- Guides the needle of a glue valve between its two seals.
- Needle: hardened steel, 3 mm in diameter; it moves 1 mm, up to 200 times a minute.
- Bore that holds the part: 5.5 mm in diameter, 9 mm deep, in a stainless stem. An O-ring of 1.5 mm cord lies at each end and needs 2 mm of length.
- Beyond the bore, the needle passes through a 3.2 mm hole in the stem, which it must not rub.
- Glue at up to 4 bar on one side, air at up to 7 bar on the other. No lubricant, as it would spoil the glue.
- It goes in by hand from the open end and comes out for cleaning. In use the valve's body covers that end and holds the seal in, with only a 3.2 mm hole for the needle.
- 400 a year.

With no lubricant allowed, the guide itself must be slippery and must not react with the glue. PTFE does both; a bronze bush would want oil.

The length follows from the bore: 9 mm less 2 mm for each O-ring leaves 5 mm. So the sleeve also keeps the two seals apart.

Outside it is 5.44 mm, 0.06 under the bore, and slides in by hand. The hole is 3.1 mm, 0.1 over the needle. Together these let the needle move 0.08 mm off centre. The hole in the stem would allow 0.1 mm, so as long as the needle stands straight, it runs on plastic and not on steel.

A plain tube needs no shoulder, since the seals hold it endwise. It is turned from rod in one set-up, which keeps hole and outside concentric.

The part in CadQuery (millimetres):

```python
"""Guide sleeve. Guides the needle between its two seals"""

import cadquery as cq

PLAY = 0.06
NEEDLE_D = 3
SEAL_BORE = 5.5
SLEEVE_L = 5

result = (
    cq.Workplane("XY")
    .circle((SEAL_BORE - PLAY) / 2)
    .circle((NEEDLE_D + 0.1) / 2)
    .extrude(SLEEVE_L)
)
```
